Inside a lifting column, a motor drives a screw through a jaw coupling of 40 mm diameter. The motor's round plate, 130 in diameter, and the screw's thrust plate above it must be held 93 mm apart, and fingers kept from the coupling, which can be reached through a slot in the column.

Four M8 tie rods on a 106 mm circle run through both plates and pull them together. The head hangs on these rods with up to 9 kN, so the spacer must bear at least that clamping force with little give. A bearing flange of 85 mm diameter lies under the thrust plate, and the column is 148 mm square inside. Make 60 a year; the air is damp.

Spacer and guard can be one piece: a closed ring between the plates. I saw it from precision steel tube, 93 mm long, and zinc-plate it against the damp. Nothing else has to be machined.

The tube is 120 outside with a 2.5 mm wall, so its bore is 115. The tie rods reach out to a diameter of 114, and they centre the ring without any spigot. It also stands fully on the 130 mm motor plate. Its section is π x 117.5 x 2.5 = 923 mm², so 9 kN gives 10 MPa, and four times that clamping force would still be harmless. The two ends have to be square, since they set the plates parallel.

The part in CadQuery (millimetres):

```python
"""Coupling bell. Stands round the tie rods between motor plate and thrust plate, and keeps fingers from the coupling."""

import cadquery as cq

COLUMN_L = 2375
LIFT_DOWN, LIFT_UP = 40, 1460
BALL_NUT_L = 90
SAFETY_NUT_L = 25
SLIDE_T = 4
CARRIER_H = 100
LIFT_BUFFER = (36, 56, 15)  # bore, outside, length
SUPPORT_L = 52
SUPPORT_FLANGE_T = 22
SCREW_NUT_T = 11
COUPLING_L = 50
COUPLING_GAP = 5
MOTOR_PLATE_T = 10
BELL_D = 120
BELL_WALL = 2.5
MOUNT_AT = 16
MOUNT_T = 15
YOKE_Z = 1300
RECESS_H = 12
COLUMN_Z = YOKE_Z - RECESS_H + MOUNT_AT + MOUNT_T
COLUMN_TOP = COLUMN_Z + COLUMN_L
SWIVEL_Z = YOKE_Z - RECESS_H
CAP_AT = COLUMN_TOP - SWIVEL_Z
BALL_NUT_AT = CAP_AT - LIFT_BUFFER[2] - LIFT_DOWN - SAFETY_NUT_L - BALL_NUT_L
CARRIER_AT = BALL_NUT_AT - SLIDE_T - CARRIER_H
SUPPORT_AT = CARRIER_AT - LIFT_UP - LIFT_BUFFER[2] - SUPPORT_L
THRUST_AT = SUPPORT_AT + SUPPORT_FLANGE_T
COUPLING_AT = SUPPORT_AT - SCREW_NUT_T - COUPLING_GAP - COUPLING_L
MOTOR_AT = COUPLING_AT - COUPLING_GAP - MOTOR_PLATE_T
BELL_L = THRUST_AT - MOTOR_AT - MOTOR_PLATE_T

bore = BELL_D - 2 * BELL_WALL
outside = BELL_D
length = BELL_L

tube = cq.Workplane("XY").circle(outside / 2).circle(bore / 2).extrude(length)

result = tube
```
